A bench vise is tightened by hand with a rod that slides through its screw head.

Requirements:
- The head is 26 mm in diameter with a 12 mm cross hole through its axis. The rod must slide freely by its own weight, and may not come out at either end.
- A 200 N pull at one end has to give at least 30 N m.
- Nothing may reach more than 190 mm from the screw's axis as it turns.
- If someone forces it with a tube, the rod should start to bend by the time the screw sees 113 N m, as a warning before the castings suffer.
- Bare, oily hands; indoor use.
- 20,000 pieces a year.

Length follows from torque and reach. At 190 mm overall, with the rod slid to one end, its tip is 168 mm from the axis and the middle of its knob 163 mm: 200 N gives 32.6 N m.

The 11.5 mm diameter leaves 0.5 mm of play in the hole. In normal use the rod sees about 200 MPa where it leaves the head. At 113 N m that rises to about 700 MPa, where I expect drawn C45 to be bending; a test should confirm it.

Each end has a rounded knob, 17.5 mm across and 9.5 mm long, which can't pass the hole and is kind to the hand. One knob is cold headed on drawn wire and the piece is zinc plated. The other can only be upset after the rod is through the head. Soft zinc flows with the steel there, where a hard plating would flake.

CAD program (CadQuery, mm):

```python
"""Handle."""

import cadquery as cq

HANDLE_D = 11.5
HANDLE_L = 190
KNOB_D = 17.5
KNOB_L = 9.5


def handle_section(tail):
    """Half a section of the rod, from its tail to the top of one knob."""
    r, end = HANDLE_D / 2, HANDLE_L / 2
    return (
        cq.Workplane("XZ")
        .moveTo(r, end)
        .lineTo(0, end)
        .lineTo(0, tail)
        .lineTo(r, tail)
        .lineTo(r, end - KNOB_L)
        .threePointArc((KNOB_D / 2, end - KNOB_L / 2), (r, end))
        .close()
    )


handle = (
    handle_section(0)
    .revolve(360, (0, 0, 0), (0, 1, 0))
    .mirror("XY", union=True)
)

result = handle
```
